Each steel leg of a roadside sign ends in a bare strip that would slide on asphalt and scratch whatever lies beside it in the boot. It needs a cover that grips.

- The leg's end is 12 × 2 mm, with 1 mm corner radii, and is turned down for about 10 mm.
- Both edges have a notch of 1.5 mm radius, 0.7 mm deep, centred 3.5 mm above the end.
- It meets the road about 13° off square and carries up to 7 N.
- It must go on by hand and stay on when the leg is dragged.
- Wet roads, and storage at −20 to +65 °C.
- Four per sign, 1,200,000 a year.

Grip and a push-on fit both call for something soft, so this is a TPE moulding, 14 × 6 mm at the mouth and 10 mm high. The socket is 1.6 mm wide for a 2 mm strip, so the walls squeeze the metal. Two beads inside drop into the leg's notches and hold the cap against dragging.

Under the strip's end there are 2 mm of rubber, with a rounded lower edge, because the leg lands on that edge rather than flat. The tool parts at the mouth and a plain blade on the core forms the socket. The rubber stretches off the beads, so they need no moving core.

The model, in FreeCAD:

```python
"""Foot. The leg's tip bottoms on z = 0."""

import math

import FreeCAD as App
import Part
from FreeCAD import Vector

DRAFT = 1
LEG_W = 12
LEG_T = 2
CAP_W, CAP_T, CAP_H = 14, 6, 10
CAP_FLOOR, CAP_GRIP = 2, 0.4
CAP_R = 1
NOTCH_R, NOTCH_DEPTH, NOTCH_UP = 1.5, 0.7, 3.5  # beads in the foot lock into notches of the leg's tip


def notches():
    """In both edges of a leg's tip, which ends on z = 0."""
    y = LEG_W / 2 + NOTCH_R - NOTCH_DEPTH
    return [
        Part.makeCylinder(NOTCH_R, 2 * LEG_T, Vector(-LEG_T, side * y, NOTCH_UP), Vector(1, 0, 0))
        for side in (-1, 1)
    ]


def outline(r, z):
    """Of the cap at height z, with corners of radius r about fixed centres."""
    x, y = CAP_T / 2 - CAP_R, CAP_W / 2 - CAP_R
    up = Vector(0, 0, 1)
    return Part.Wire([
        Part.makeCircle(r, Vector(x, y, z), up, 0, 90),
        Part.makeLine(Vector(x, y + r, z), Vector(-x, y + r, z)),
        Part.makeCircle(r, Vector(-x, y, z), up, 90, 180),
        Part.makeLine(Vector(-x - r, y, z), Vector(-x - r, -y, z)),
        Part.makeCircle(r, Vector(-x, -y, z), up, 180, 270),
        Part.makeLine(Vector(-x, -y - r, z), Vector(x, -y - r, z)),
        Part.makeCircle(r, Vector(x, -y, z), up, 270, 360),
        Part.makeLine(Vector(x + r, -y, z), Vector(x + r, y, z)),
    ])


leg = Part.makeBox(
    LEG_T - CAP_GRIP, LEG_W, CAP_H, Vector(-(LEG_T - CAP_GRIP) / 2, -LEG_W / 2, 0)
).cut(notches())

inset = CAP_H * math.tan(math.radians(DRAFT))
foot = Part.makeLoft(
    [outline(CAP_R - inset, -CAP_FLOOR), outline(CAP_R, CAP_H - CAP_FLOOR)], True, True
)
bottom = min(foot.Faces, key=lambda f: f.CenterOfMass.z)
foot = foot.makeFillet(0.7, bottom.Edges).cut(leg)

result = foot
Part.show(result)
```
